This part ties a toothed belt to a moving slide, on two axes of a dispensing robot. Datum: the fixed base plate under the belt, and the belt's inner face between its teeth.

- Belt: 10 mm wide, lower edge 1.3 mm above the plate, 2 mm pitch. Its back is 0.6 mm thick; its teeth are 1.1 wide and 0.75 high.
- Slide: its underside is 16 mm above the plate. Two M3 screws come down through it, 16 mm apart along the belt and 3.5 mm inside the belt's inner face.
- A loose steel jaw, 14 mm long, presses on the belt's back. Its two M2.5 screws are 7 mm apart and 13.2 mm above the plate.
- The returning belt run has its tooth tips 11.5 mm inside the datum face.

The belt pulls with up to 150 N, in both directions. It must not creep, since position depends on it. Yearly need: 600.

Grip has to come from the teeth, not from friction alone. The clamp therefore has grooves at the belt's 2 mm pitch, 1 mm wide for teeth of 1.1, so the teeth wedge without play. The 14 mm jaw covers six whole teeth, and half of one more at each end. The six alone would take 150 / 6 = 25 N a tooth.

The belt lies in a step 0.5 mm deep. Its back is 0.6 mm thick, so the jaw squeezes it by 0.1 mm before it meets the metal above.

The body is a milled block of aluminium 6061, 22 mm long. It reaches 7 mm inward from the belt, which leaves more than 4 mm to the returning run. It starts 0.7 mm above the base plate, so it never rubs.

The slide's M3 screws enter blind threads 7 mm deep from the top. The M2.5 jaw threads go right through, above the belt.

The part in CadQuery (millimetres):

```python
"""Belt clamp."""

import math
import cadquery as cq

SIDES = (-1, 1)
PITCH = {3: 0.5}
DRILL_POINT = 118
BELT_PITCH = 2
PULLEY_R = 6.11
BELT_LOW, BELT_W, BELT_T = 1.3, 10, 0.6  # the thickness is that of the belt's back, without its teeth
CLAMP_W, CLAMP_LOW, CLAMP_SCREW_Z, CLAMP_SCREW_X = 7, 0.7, 13.2, 3.5
CLAMP_MID = PULLEY_R - CLAMP_W / 2
CLAMP = (22, 16, 8)
TOOTH_GROOVE = (1, 0.8)
BELT_SQUEEZE = 0.1

CLAMP_STEP, JAW_SEAT = BELT_LOW + BELT_W + 0.1, PULLEY_R + BELT_T - BELT_SQUEEZE


def tapped_blind(m, depth):
    """A blind tapped hole's cutter, its mouth at the origin and its drill point down."""
    r, core = m / 2, (m - PITCH[m]) / 2
    end = -(depth + 3 * PITCH[m])
    tip = end - core / math.tan(math.radians(DRILL_POINT / 2))
    return (
        cq.Workplane("XZ")
        .polyline([(0, 0), (r, 0), (r, -depth), (core, -depth), (core, end), (0, tip)])
        .close()
        .revolve(360, (0, 0, 0), (0, 1, 0))
    )


def make_belt_clamp(size=CLAMP):
    """The jaw's seat lies under the belt's back, so the jaw squeezes the belt and wedges its teeth in the grooves: six whole
    ones, and half of one more at each end. The base plate is z = 0; the belt's inner face lies at y = PULLEY_R, not at 0."""
    length, height, fixing_x = size
    back = PULLEY_R - CLAMP_W
    clamp = (
        cq.Workplane("YZ")
        .polyline([
            (back, CLAMP_LOW), (PULLEY_R, CLAMP_LOW), (PULLEY_R, CLAMP_STEP),
            (JAW_SEAT, CLAMP_STEP), (JAW_SEAT, height), (back, height),
        ])
        .close()
        .extrude(length / 2, both=True)
    )

    grooves = (
        cq.Workplane("XZ", origin=(0, JAW_SEAT, CLAMP_STEP / 2))
        .rarray(BELT_PITCH, 1, length // BELT_PITCH + 1, 1)
        .slot2D(CLAMP_STEP, TOOTH_GROOVE[0], 90)
        .extrude(JAW_SEAT - PULLEY_R + TOOTH_GROOVE[1])
    )
    clamp = clamp.cut(grooves)

    fixing = tapped_blind(3, 7)
    for s in SIDES:
        clamp = clamp.cut(fixing.translate((s * fixing_x, CLAMP_MID, height)))

    jaw = (
        cq.Workplane("XZ", origin=(0, JAW_SEAT, CLAMP_SCREW_Z))
        .pushPoints([(s * CLAMP_SCREW_X, 0) for s in SIDES])
        .circle(2.5 / 2)
        .extrude(CLAMP_W + JAW_SEAT - PULLEY_R)
    )
    return clamp.cut(jaw)


result = make_belt_clamp()
```
